- Forms the side walls of a connector box on the rear of a robot's steel pedestal. The pedestal's flat 12 mm wall is the back of the box.
- In front: a 4 mm steel panel, 270 x 224 mm, on a 2 mm rubber gasket. Its six M6 screws stand at (±125, ±102) and (0, ±102) mm from its middle.
- Inside, behind the panel: two sockets and a circuit board within ±103 mm across, and leads that bend up to 90 mm above and below the middle and 51 mm deep.
- Must keep out oil mist and scale, and stand a knock from a pallet truck.
- The panel comes off for service.
- 150 a year.

Four strips would need four corner welds, all of them oil-tight and flat under a gasket. I cut the whole ring in one piece from 50 mm S235 plate with the plasma torch instead. It weighs 7 kg, which doesn't matter on a pedestal, and it has no corner to leak.

With the gasket, 50 mm of depth gives 52 mm inside, enough for leads that bend 51 mm deep. The opening is 230 x 184 mm, so leads reaching 90 mm up or down clear the frame by 2 mm.

That leaves a rim 20 mm wide all round. The six M6 threads run down its middle, with the gasket bearing on both sides of each screw. They are 14 mm deep and blind, so no oil creeps in along them. I tap them after the frame is welded to the wall, when heat can no longer shift them.

CAD program (FreeCAD, mm):

```python
"""Connector frame."""

import FreeCAD as App
import Part
from FreeCAD import Vector


def corners(x, y):
    return [(x, y), (-x, y), (-x, -y), (x, -y)]


pitch = {3: 0.5, 4: 0.7, 5: 0.8, 6: 1, 8: 1.25, 10: 1.5, 12: 1.75, 16: 2, 20: 2.5}
tap_drill = {3: 2.5, 4: 3.3, 5: 4.2, 6: 5, 8: 6.8, 10: 8.5, 12: 10.2, 16: 14, 20: 17.5}
hatch = (270, 224)
hatch_rim = 20
hatch_t = 50
panel_screws = corners(125, 102) + [(0, 102), (0, -102)]


def tapped(size, depth, at):
    """A blind coarse thread, with its tap drill three pitches deeper."""
    down = Vector(0, 0, -1)
    thread = Part.makeCylinder(size / 2, depth, at, down)
    drill = Part.makeCylinder(tap_drill[size] / 2, depth + 3 * pitch[size], at, down)
    return thread.fuse(drill).removeSplitter()


def plate(face, thickness, openings=()):
    """Cut plate."""
    piece = face.extrude(Vector(0, 0, thickness))
    for opening in openings:
        piece = piece.cut(opening.extrude(Vector(0, 0, thickness)))
    return piece


def oblong(size, r):
    arcs = [
        Part.makeCircle(r, Vector(x, y, 0), Vector(0, 0, 1), 90 * i, 90 * (i + 1))
        for i, (x, y) in enumerate(corners(size[0] / 2 - r, size[1] / 2 - r))
    ]
    edges = []
    for arc, following in zip(arcs, arcs[1:] + arcs[:1]):
        edges.append(arc)
        edges.append(Part.makeLine(arc.Vertexes[-1].Point, following.Vertexes[0].Point))
    return Part.Face(Part.Wire(edges))


def hatch_opening():
    return oblong([v - 2 * hatch_rim for v in hatch], 8)


piece = plate(oblong(hatch, 10), hatch_t, [hatch_opening()])
for x, y in panel_screws:
    piece = piece.cut(tapped(6, 14, Vector(x, y, hatch_t)))

result = piece.removeSplitter()
Part.show(result)
```
